The drive box of a towing robot has two upright sides, 600 a year, each carrying one wheel and one gearmotor. Positions are from the wheel's axis, 75 mm above the floor. A bearing housing of 62 mm fits there, with four M5 screws on a 75 mm circle. The motor sits 90 mm ahead, with a 50 mm pilot and M6 screws on a 62 mm square; the opposite motor's 56 mm end cap passes through 90 mm behind. The box's top plate lies 49 mm up, with M5 screws at 44 mm behind, 0 and 90 mm ahead. Two M6 cross ties meet the side 42 mm down, 36 mm fore and aft. A gear guard of 60.5 mm radius closes against the outer face, with M4 screws 51 mm behind, 39 down and 50 ahead, 41 up. A bump loads the wheel with 1,100 N, about 50 mm outboard.

Gears run well only if wheel and motor keep their distance, so both seats belong in one plate and are bored in one set-up. The outline is laser-cut from 10 mm S235.

That thickness also lets the top plate's M5 screws go into the edge, with 2.5 mm of metal on each side of the thread. The bump bends the plate with 1,100 x 0.05 = 55 N m; top plate and ties together take this as a closed box.

The plate is 264 mm long, with its lower edge 45 mm below the axis. Around the axis a lobe of 60.5 mm radius closes the back of the gear guard and leaves 14.5 mm to the floor. Small lobes carry the countersunk tie screws. A 60 mm hole passes the opposite motor's cap with 2 mm of air all round.

Turned half round, the same plate makes the other side.

CAD program (CadQuery, mm):

```python
"""Drive side. The origin is on the floor, under the wheel's axis and midway between the two sides; x points ahead, to this side's motor, y outward to the wheel, and z up."""

import cadquery as cq

WHEEL_D = 150
AXLE_Z = WHEEL_D / 2
MODULE = 2
WHEEL_TEETH = 54
PINION_TEETH = 36
MOTOR_X = MODULE * (WHEEL_TEETH + PINION_TEETH) / 2
MOTOR_SCREWS = [(MOTOR_X + x, z) for x in (-31, 31) for z in (-31, 31)]
SIDE_Y = 76
SIDE_T = 10
BOX_HALF = 132
BOX_Z = (30, 124)
BOX_SCREW_X = (-44, 0, MOTOR_X)
TIES = [(x, 33) for x in (-36, 36)]
TIE_LOBE = 10
HOUSING_D = 62
HOUSING_PCD = 75
GUARD_R = 60.5
GUARD_SCREWS = [(-51, 39), (50, -41)]   # along, and down from the axle
PITCH = {3: 0.5, 4: 0.7, 5: 0.8, 6: 1, 8: 1.25, 10: 1.5, 16: 2}
CLEAR = {3: 3.4, 4: 4.5, 5: 5.5, 6: 6.6, 8: 9}


def tapped(body, places, d, depth):
    """Blind threads: the tap drill goes three pitches deeper, and ends in its point."""
    core, drilled = d - PITCH[d], depth + 3 * PITCH[d]
    cutter = (
        cq.Workplane("XZ")
        .polyline([(0, 0), (d / 2, 0), (d / 2, -depth), (core / 2, -depth), (core / 2, -drilled), (0, -drilled - 0.3 * core)])
        .close()
        .revolve(360, (0, 0, 0), (0, 1, 0))
    )
    for place in places:
        body = body.cut(cutter.translate(place))
    return body


SIDE_OUT = SIDE_Y + SIDE_T

outline = cq.Workplane("XZ", origin=(0, SIDE_OUT, 0))
side = (
    outline.center(0, sum(BOX_Z) / 2)
    .rect(2 * BOX_HALF, BOX_Z[1] - BOX_Z[0])
    .extrude(SIDE_T)
    .edges("|Y").edges("<Z").fillet(8)
)
# a lobe closes the back of the gear guard
side = side.union(outline.pushPoints([(0, AXLE_Z)]).circle(GUARD_R).extrude(SIDE_T))
side = side.union(outline.pushPoints(TIES).circle(TIE_LOBE).extrude(SIDE_T))
side = side.intersect(
    outline.center(0, BOX_Z[1] / 2).rect(2 * BOX_HALF, BOX_Z[1]).extrude(SIDE_T)
)

# the outer face, seen from the wheel: x along, y down from the axle
face = cq.Workplane(cq.Plane(origin=(0, SIDE_OUT, AXLE_Z), xDir=(1, 0, 0), normal=(0, 1, 0)))
side = (
    side.copyWorkplane(face)
    .pushPoints([(0, 0)]).hole(HOUSING_D)
    .pushPoints([(MOTOR_X, 0)]).hole(50)
    .pushPoints([(-MOTOR_X, 0)]).hole(60)
    .polarArray(HOUSING_PCD / 2, 45, 360, 4).hole(5)
    .pushPoints([(x, down) for x, down in GUARD_SCREWS]).hole(4)
    .pushPoints(MOTOR_SCREWS).hole(CLEAR[6])
    # Seats for ISO 10642 heads.
    .pushPoints([(x, AXLE_Z - z) for x, z in TIES]).cskHole(CLEAR[6], 2 * 1.12 * 6, 90)
)
side = tapped(side, [(x, SIDE_Y + SIDE_T / 2, BOX_Z[1]) for x in BOX_SCREW_X], 5, 10)

result = side
```
